Wanted: an end retainer for a robot's wrist shaft. A 6 mm side plate of the claw sits on the shaft's square end, 12 mm across flats, and must not work its way off. The plate's square hole has corners of 1.5 mm radius.

The square carries the torque, so the retainer only holds the plate axially. The shaft has an M5 thread in its end, 16 mm deep, on the axis. Its end face lies 0.5 mm below the plate's outer face, so that the plate can be clamped. When the claw snags, the plate may push outward with 300 N.

The joint swings past cables and debris, so nothing should catch on it. It works in rain. Each robot has two ends to close, which makes 200 a year.

The cap must span the square hole and bear on the plate around it. The hole's corners are about 16 mm apart, so a disc of 24 mm leaves a bearing ring about 4 mm wide even there.

I turn it from 6061-T6 bar, countersink it and part it off, all in one chucking. At 5 mm thick it takes the whole head of a countersunk M5 screw, 3.1 mm deep, with 1.9 mm of metal below. The flush head and a 1 mm chamfer on the outer edge give cables nothing to catch on.

The 0.5 mm gap above the shaft's end means that the screw pulls the cap on to the plate and not on to the shaft. 300 N is small for an M5. The plate can rock slightly on the square when the load reverses, which could undo the screw, so it goes in with thread locker. Anodising protects it outdoors.

CAD program (FreeCAD, mm):

```python
"""Wrist cap."""

import FreeCAD as App
import Part
from FreeCAD import Vector

CLEAR = {2.5: 2.9, 3: 3.4, 4: 4.5, 5: 5.5, 6: 6.6, 8: 9}


def countersink(m, top, bottom):
    """Clearance hole for an ISO 10642 screw whose head lies flush at the height top."""
    hole = Part.makeCylinder(CLEAR[m] / 2, top - bottom, Vector(0, 0, bottom))
    head = Part.makeCone(1.12 * m, m / 2, 0.62 * m, Vector(0, 0, top), Vector(0, 0, -1))
    return [hole, head]


def turned(points):
    """Revolves corners (radius, z) about Z."""
    line = [Vector(r, 0, z) for r, z in points]
    face = Part.Face(Part.makePolygon(line + line[:1]))
    return face.revolve(Vector(0, 0, 0), Vector(0, 0, 1), 360)


d = 24
t = 5
m = 5

cap = turned([(0, 0), (d / 2, 0), (d / 2, t - 1), (d / 2 - 1, t), (0, t)])
for tool in countersink(m, t, 0):
    cap = cap.cut(tool)

result = cap.removeSplitter()
Part.show(result)
```
